Design the body of a robot joint's gearbox, 50 a year. It fits between two flat plates 35 mm apart. Two parallel axes lie 45 mm apart.

- Output axis: two bearings, 32 x 7 mm, with centres 28 mm apart, the front one flush with the front. Behind the rear one a circlip needs its groove free.
- Motor axis, from the front face: a bearing 55 x 6 mm; planets meshing with a fixed internal gear of 35 teeth, module 1.125, 22.5°, from 8.7 to 14.5 mm deep; behind them a motor 44 mm across and 17 long, fixed to the rear plate, which needs air.
- Plates: M3 screws front and rear, three at 27 mm from the output axis (90, 180, 270°) and two at 31.5 mm from the motor axis (±45°). 0° points from the output axis to the motor axis.
- The rear plate must be centred on the motor axis. It has three slots for this, 4.8 mm wide and pointing at that axis: one 20.5 mm from the output axis (180°) and two 25 mm from the motor axis (±45°). A circuit board stands 3 mm behind that 1.9 mm plate.
- Load: 10 N m of output torque or tilt. Tilt puts 357 N on each output bearing. Torque puts 450 N on the front one, as the middle of the output gear (36 mm pitch radius, 25° teeth) lies 13.15 mm before that bearing's centre.
- Indoors, greased.

Internal teeth, three bearing seats and a motor room in one body suit powder printing in PA12: no tooling for 50 a year, and the ring gear needs no joint of its own.

Printed bores scatter, so six ribs centre each bearing and 0.15 mm of room around it takes epoxy. The load is light there: 450/(32 x 7) = 2.0 MPa. The rear seat is 0.3 mm deeper than its bearing, which keeps the circlip's groove free.

The outline is a figure of eight, 46 mm across the output and 57 mm across the motor, with 60 mm bands at both faces. The motor room is 52 mm wide inside a 2.5 mm wall. Three windows, 15 x 13 mm, let air in.

Each face has five ears, 6 mm high, for brass inserts, since screws in bare nylon would wear out with service. Three posts, 4.6 mm thick, centre the rear plate and run on to carry the board.

CAD program (CadQuery, mm):

```python
"""Housing. z runs forward along the output axis, from z = 0 at the front plate's outer face, 1.9 mm before the body's front; the motor axis lies toward +x."""

import math
import cadquery as cq

PLATE = 1.9
INSERT_D = 4
SPUR_M = 1.5
PINION_Z = 12
WHEEL_Z = 48
DRUM_X = SPUR_M * (PINION_Z + WHEEL_Z) / 2
RING_M = 1.125
SUN_Z = 11
PLANET_Z1 = 12
RING_PRESSURE = 22.5
FIXED_Z = SUN_Z + 2 * PLANET_Z1
RING_BACKLASH = 0.3
PLANET_SHIFT = 0.3
HOUSING_H = 35
FRONT, REAR = -PLATE, -PLATE - HOUSING_H  # the housing's two faces
HUB_R, DRUM_R, DRUM_WAIST_R, MOTOR_ROOM_R = 23, 30, 28.5, 26
WAIST_FILLET = 14
EAR_R, EAR_H, HUB_EAR, DRUM_EAR = 4.2, 6, 27, 31.5
POST_D, POST_H, HUB_POST, DRUM_POST = 4.6, 3, 20.5, 25
POST_ANGLES = (45, -45)
VENT_W, VENT_H, VENT_Z, VENT_ANGLES = 15, 13, -26, (-85, 0, 85)
MAIN_OD = 32
MAIN_W = 7
THIN_OD = 55
THIN_W = 6
BOND = 0.15
SEAT_RIB = 1
SEAT_ROOM = 0.3  # the rear seat is so much deeper than its bearing, so that the circlip's groove is free however the print comes out
CAGE_LOW = -18
CAGE_PLATE = 1.3
CAGE_H = 16
END_PLAY = 0.3
PLANET_W = CAGE_H / 2 - CAGE_PLATE - END_PLAY
PLANET_LOW = CAGE_LOW + CAGE_PLATE + END_PLAY
PLANET_STEP = PLANET_LOW + PLANET_W
STEP_GAP = 2 * END_PLAY  # keeps each half of a planet off the other half's wheels
DRIVER_Z = REAR - PLATE - POST_H


def polar(r, degrees, x=0):
    return (x + r * math.cos(math.radians(degrees)), r * math.sin(math.radians(degrees)))


EARS = [(polar(HUB_EAR, a), a) for a in (90, 180, 270)] + [(polar(DRUM_EAR, a, DRUM_X), a) for a in (45, -45)]
POSTS = [(-HUB_POST, 0)] + [polar(DRUM_POST, a, DRUM_X) for a in POST_ANGLES]


def twin_outline(hub, drum):
    """The actuator's figure of eight: hub and drum, with a hollow waist."""
    to_hub, to_drum = hub + WAIST_FILLET, drum + WAIST_FILLET
    # Centre of the upper waist arc, and where it touches the hub and the drum
    x = (to_hub**2 - to_drum**2 + DRUM_X**2) / (2 * DRUM_X)
    y = math.sqrt(to_hub**2 - x**2)
    hx, hy = x * hub / to_hub, y * hub / to_hub
    dx, dy = DRUM_X + (x - DRUM_X) * drum / to_drum, y * drum / to_drum
    return (
        cq.Workplane("XY")
        .moveTo(hx, hy)
        .threePointArc((-hub, 0), (hx, -hy))
        .threePointArc((x, WAIST_FILLET - y), (dx, -dy))
        .threePointArc((DRUM_X + drum, 0), (dx, dy))
        .threePointArc((x, y - WAIST_FILLET), (hx, hy))
        .close()
    )


def gear_outline(module, teeth, backlash, shift, tip, root, pressure):
    """Involute teeth with a tooth on +x; with negative backlash, the hollow of a ring gear."""
    pitch, angle = module * teeth / 2, math.radians(pressure)
    base, outer, inner = pitch * math.cos(angle), pitch + module * (tip + shift), pitch - module * (root - shift)
    involute = lambda a: math.tan(a) - a
    thickness = module * (math.pi / 2 + 2 * shift * math.tan(angle)) - backlash / 2
    half = lambda r: math.degrees(thickness / (2 * pitch) + involute(angle) - involute(math.acos(base / r)))
    step, flank_middle = 360 / teeth, (inner + outer) / 2
    outline = cq.Workplane("XY").moveTo(*polar(inner, -half(inner)))
    for k in range(teeth):
        middle = step * k
        flank = lambda r, side: polar(r, middle + side * half(r))
        outline = (
            outline.threePointArc(flank(flank_middle, -1), flank(outer, -1))
            .threePointArc(polar(outer, middle), flank(outer, 1))
            .threePointArc(flank(flank_middle, 1), flank(inner, 1))
            .threePointArc(polar(inner, middle + step / 2), polar(inner, middle + step - half(inner)))
        )
    return outline.close()


def ring_hollow(teeth):
    """The rings and the sun give all of the backlash, so that the planets' teeth stay thick."""
    return gear_outline(RING_M, teeth, -2 * RING_BACKLASH, PLANET_SHIFT, tip=1.15, root=0.8, pressure=RING_PRESSURE)


def turned(*profile):
    """A round piece from the (radius, z) corners of its section."""
    return cq.Workplane("XZ").polyline(profile).close().revolve(360, (0, 0, 0), (0, 1, 0))


def bonded_seat(d, depth):
    """The bore of a printed bearing seat: six ribs centre the ring, and epoxy takes up the print's scatter."""
    ribs = cq.Workplane("XY").polarArray(d / 2 + SEAT_RIB, 30, 360, 6).circle(SEAT_RIB).extrude(depth)
    return cq.Workplane("XY").circle(d / 2 + BOND).extrude(depth).cut(ribs)


housing = twin_outline(HUB_R, DRUM_WAIST_R).extrude(HOUSING_H).translate((0, 0, REAR))
ear = cq.Workplane("XY").center(-3, 0).slot2D(6 + 2 * EAR_R, 2 * EAR_R).extrude(EAR_H)
for low, band in ((FRONT - EAR_H, (FRONT - THIN_W - 1.5, THIN_W + 1.5)), (REAR, (REAR, 4))):
    for at, angle in EARS:
        housing = housing.union(ear.rotate((0, 0, 0), (0, 0, 1), angle).translate((*at, low)))
    housing = housing.union(cq.Workplane("XY", origin=(DRUM_X, 0, band[0])).circle(DRUM_R).extrude(band[1]))

# Bearing seats with lead-ins, the room between them, and the motor's room
for x, d, face, depth in (
    (0, MAIN_OD, FRONT, -MAIN_W),
    (0, MAIN_OD, REAR, MAIN_W + SEAT_ROOM),
    (DRUM_X, THIN_OD, FRONT, -THIN_W),
):
    lead_end = face + math.copysign(0.5, depth)
    lead_in = turned((0, face), (d / 2 + 0.4, face), (d / 2 - 0.1, lead_end), (0, lead_end))
    housing = housing.cut(bonded_seat(d, depth).translate((x, 0, face))).cut(lead_in.translate((x, 0, 0)))
shoulder, room = MAIN_OD / 2 - 1.5, MAIN_OD / 2 + 1.5
housing = housing.cut(
    turned(
        (0, FRONT - MAIN_W),
        (shoulder, FRONT - MAIN_W),
        (shoulder, FRONT - MAIN_W - 2),
        (room, FRONT - MAIN_W - 3),
        (room, REAR + MAIN_W + 3),
        (shoulder, REAR + MAIN_W + 2),
        (shoulder, REAR + MAIN_W),
        (0, REAR + MAIN_W),
    )
)
housing = housing.cut(
    cq.Workplane("XY", origin=(DRUM_X, 0, PLANET_STEP - STEP_GAP))
    .circle(MOTOR_ROOM_R)
    .extrude(FRONT - THIN_W - PLANET_STEP + STEP_GAP)
)
rear_plane = cq.Workplane("XY", origin=(0, 0, REAR))
columns = rear_plane.pushPoints(POSTS[1:]).circle(POST_D / 2 + 0.2).extrude(PLANET_LOW - REAR)
rear_room = rear_plane.pushPoints([(DRUM_X, 0)]).circle(MOTOR_ROOM_R).extrude(PLANET_LOW - REAR).cut(columns)
housing = housing.cut(rear_room)
housing = housing.cut(ring_hollow(FIXED_Z).extrude(PLANET_W).translate((DRUM_X, 0, PLANET_LOW)))

vent = cq.Workplane("XY").box(DRUM_R + 1, VENT_W, VENT_H, centered=(False, True, True)).edges("|X").fillet(3)
for angle in VENT_ANGLES:
    housing = housing.cut(vent.rotate((0, 0, 0), (0, 0, 1), angle).translate((DRUM_X, 0, VENT_Z)))

# each ear takes an insert
housing = housing.cut(rear_plane.pushPoints([at for at, _ in EARS]).circle(INSERT_D / 2).extrude(HOUSING_H))

# Posts that locate the rear plate and carry the driver board
posts = cq.Workplane("XY", origin=(0, 0, DRIVER_Z)).pushPoints(POSTS)
housing = housing.union(posts.circle(POST_D / 2).extrude(REAR - DRIVER_Z)).cut(posts.circle(0.85).extrude(7))

result = housing
```
